Base of a ball-screw axis in a laser welder. Datums: idle end, centreline, underside; mm.

- End plates, 950 apart: M5 at ±37, 12 up, and ±63, 32 up. Drive end also: 5 mm dowels at ±52, 31.5 up.
- Beam below: M6 at ±20, along 60, 220, 400, 580, 753, 906; dowels along 100 and 740.
- Two 15 wide rails, 90 apart, seated 36 up, along 20 to 890; M4 every 60 from 30.
- Screw axis 41 up. Bearing blocks, 54 wide, seat 10 up: M5 at ±20.5, along 13, 854.7, 886.7; dowels ±10 at 13, ±20.5 at 870.7. Stops: M5 at ±17, along 100, 117, 825, 842.
- M3 sensors slide along either flank, 18 up.
- Carriage passes 64 up. Fixed cover over both rails, 116 wide, its edges 78 up.
- Thrust 2,155 N, weight 600 N; weld dust. 240 yearly.

Rails, screw and beam all need straight seats over 950 mm, but most of the section between them can be air. An extrusion in 6063-T6 gives that: about 7 kg, against a 23 kg bar if it were milled from solid. At 240 a year it is 228 m of profile, enough for a die.

An extruded face is not flat enough for rails. The profile therefore has 0.5 mm of stock underneath and on the trough's floor, and 1.5 mm at the rail seats. The underside is milled first and everything else is cut standing on it. The extra height at the seats leaves a shoulder outside each rail, which sets it straight.

The trough is 56 mm wide, for the 54 mm blocks. A hollow cell on each side saves weight below the rail screws. Outer walls 4 mm thick rise to 62 mm, 2 mm under the carriage, and shield the rails from dust at the sides; the cover takes what falls. Fine dust can still drift in through the 16 mm between wall and cover. A groove in each flank takes M3 nuts, so the sensors slide. One beam dowel hole is 5.03 mm and the other 5.3 mm, so the axis can be squared.

The model, in CadQuery:

```python
"""Y base."""

import cadquery as cq

PITCH = {3: 0.5, 4: 0.7, 5: 0.8, 6: 1, 8: 1.25, 10: 1.5, 16: 2}
CLEAR = {3: 3.4, 4: 4.5, 5: 5.5, 6: 6.6, 8: 9}
DOWEL_L = 16
DOWEL_TIGHT = 4.98
DOWEL_SLIP = 5.03
DOWEL_LOOSE = 5.3
REAM_STOCK = 0.2
BEARING_W, TROUGH, BLOCK_HOLES, STOP_HOLES = 8, 56, 41, 34
LENGTH, WIDTH = 950, 144
RAIL_GAUGE, RAIL_L = 90, 870
STROKE = (166, 766)
ROWS = (60, 220, 400, 580, 753, 906)
DOWELS = (100, 740)
BASE_FLOOR, SEAT_Z, SHOULDER, WALL_Z, WALL_T, SLOT_Z = 10, 36, 1.5, 62, 4, 18
FLOOR_STOCK = 0.5
SLOT_LIP = 1.5
RAIL_START = 20
RAIL_W = 15
RAIL_PITCH = 60
HOUSING_L = 48
FLANGE_T = 10
IDLE_X = 4
IDLE_T = 18
FIXED_FACE = 57
FIXED_LIP = 28
FIXED_ROWS, IDLE_DOWELS = 32, 20  # two dowels take the thrust in shear and two rows of screws its moment; all dowels set the screw in line with the motor
RING_PROUD = 0.3  # the outer rings stand out of their seat, so that the cap clamps them
BUFFER_L = 10
STOP_ROWS = (15, 32)


def grid(dx, dy, at=(0, 0)):
    """The corners of a rectangle about a point; a side of 0 gives a pair."""
    return [(at[0] + x, at[1] + y) for x in sorted({-dx / 2, dx / 2}) for y in sorted({-dy / 2, dy / 2})]


def block(width, z0, z1):
    """A box over the whole length of the base, between two heights."""
    return cq.Workplane("XY", origin=(0, 0, z0)).box(LENGTH, width, z1 - z0, centered=(False, True, False))


def symmetric(half):
    """An outline from its right half."""
    return half + [(-a, b) for a, b in reversed(half)]


def turned(*profile):
    """A solid of revolution about z, from (diameter, depth) corners."""
    points = [(d / 2, -depth) for d, depth in profile]
    return cq.Workplane("XZ").polyline(points).close().revolve(360, (0, 0), (0, 1)).val()


def pattern(body, plane, spots, tool):
    return body.copyWorkplane(cq.Workplane(plane)).pushPoints(spots).cutEach(lambda loc: tool.moved(loc), True)


def drill(body, plane, spots, d, depth):
    return body.copyWorkplane(cq.Workplane(plane)).pushPoints(spots).hole(d, depth)


def tap(body, plane, spots, m, depth):
    """Blind tapped holes, drilled three pitches deeper than the thread."""
    core, floor = round(m - PITCH[m] + 0.01, 1), depth + 3 * PITCH[m]
    tool = turned((0, 0), (m, 0), (m, depth), (core, depth), (core, floor), (0, floor + 0.3 * core))
    return pattern(body, plane, spots, tool)


def ream(body, plane, spots, d, depth=DOWEL_L / 2 + 1):
    """Blind holes for dowels."""
    core = round(d - REAM_STOCK, 1)
    tool = turned((0, 0), (d, 0), (d, depth), (core, depth), (core, depth + 0.5), (0, depth + 0.5 + 0.3 * core))
    return pattern(body, plane, spots, tool)


def dowel_holes(body, plane, spots, depth):
    """The first dowel locates. The second clocks, with play for the holes' distance and for squaring the axis before it is screwed tight."""
    body = drill(body, plane, spots[:1], DOWEL_SLIP, depth)
    return drill(body, plane, spots[1:], DOWEL_LOOSE, depth)


def base_screws():
    return [p for x in ROWS for p in grid(0, TROUGH - 16, (x, 0))]


def base_dowels():
    return [(x, 0) for x in DOWELS]


def rail_holes():
    return [10 + RAIL_PITCH * k for k in range(RAIL_L // RAIL_PITCH + 1)]


def end_screws():
    """Across and up, in the base's end faces."""
    upper = (WIDTH / 2 - 9, SEAT_Z - 4)
    return symmetric([(TROUGH / 2 + 9, 12), upper])


def plate_dowels():
    """Across and up, in the base's motor end."""
    return symmetric([(WIDTH / 2 - 20, SEAT_Z - 4.5)])


def block_middles():
    fixed_block_t = 2 * BEARING_W + FIXED_LIP
    return (IDLE_X + IDLE_T / 2, 0), (LENGTH - FIXED_FACE - RING_PROUD - fixed_block_t / 2, 0)


def block_screws():
    idle, fixed = block_middles()
    return grid(0, BLOCK_HOLES, idle) + grid(FIXED_ROWS, BLOCK_HOLES, fixed)


def block_dowels():
    idle, fixed = block_middles()
    return grid(0, IDLE_DOWELS, idle) + grid(0, BLOCK_HOLES, fixed)


def stop_faces():
    """Where the stop blocks stand, so that housing and nut meet the buffers at the stroke's ends."""
    return STROKE[0] - HOUSING_L / 2 - BUFFER_L, STROKE[1] + HOUSING_L / 2 + FLANGE_T + BUFFER_L


def stop_screws():
    low, high = stop_faces()
    return [p for row in STOP_ROWS for x in (low - row, high + row) for p in grid(0, STOP_HOLES, (x, 0))]


def base_profile():
    """The base as it is extruded, to EN 12020-2, with stock on the mounting face, the rail seats and the trough's floor."""
    w, trough, top = WIDTH / 2, TROUGH / 2, SEAT_Z + SHOULDER
    slot = [(w, SLOT_Z - 1.7), (w - SLOT_LIP, SLOT_Z - 1.7), (w - SLOT_LIP, SLOT_Z - 3), (w - 6.7, SLOT_Z - 3)]  # for M3 slot nuts
    slot += [(y, 2 * SLOT_Z - z) for y, z in reversed(slot)]
    seam = [(w, 38), (w - 1, 39), (w - 1, 40), (w, 41)]
    cell = [(trough + 14, 4), (w - 9.5, 4), (w - 9.5, 27), (trough + 4, 27), (trough + 4, 17), (trough + 14, 17)]
    outline = symmetric([(w, -FLOOR_STOCK), *slot, *seam, (w, WALL_Z), (w - WALL_T, WALL_Z), (w - WALL_T, top), (trough, top), (trough, BASE_FLOOR + FLOOR_STOCK)])
    return (
        cq.Workplane("YZ")
        .polyline(outline).close()
        .polyline(cell).close()
        .polyline([(-y, z) for y, z in cell]).close()
        .extrude(LENGTH)
    )


seat = cq.Plane(origin=(0, 0, SEAT_Z), xDir=(1, 0, 0), normal=(0, 0, 1))
floor = cq.Plane(origin=(0, 0, BASE_FLOOR), xDir=(1, 0, 0), normal=(0, 0, 1))
idle_end = cq.Plane(origin=(0, 0, 0), xDir=(0, -1, 0), normal=(-1, 0, 0))
motor_end = cq.Plane(origin=(LENGTH, 0, 0), xDir=(0, 1, 0), normal=(1, 0, 0))

base = (
    base_profile()
    .cut(block(WIDTH, -FLOOR_STOCK, 0))  # mounting face
    .cut(block(RAIL_GAUGE + RAIL_W, SEAT_Z, SEAT_Z + SHOULDER))  # rail seats and shoulders
    .cut(block(TROUGH - 2 * FLOOR_STOCK, BASE_FLOOR, BASE_FLOOR + FLOOR_STOCK))  # seat of the bearing blocks
)
base = drill(base, seat, [p for x in rail_holes() for p in grid(0, RAIL_GAUGE, (RAIL_START + x, 0))], 4, 9)
base = drill(base, floor, base_screws(), CLEAR[6], BASE_FLOOR)
base = dowel_holes(base, floor, base_dowels(), BASE_FLOOR)
base = drill(base, floor, block_screws() + stop_screws(), 5, BASE_FLOOR)
base = drill(base, floor, block_dowels(), DOWEL_TIGHT, BASE_FLOOR)
for end in (idle_end, motor_end):
    base = tap(base, end, end_screws(), 5, 14)
base = ream(base, motor_end, plate_dowels(), DOWEL_TIGHT)

result = base
```
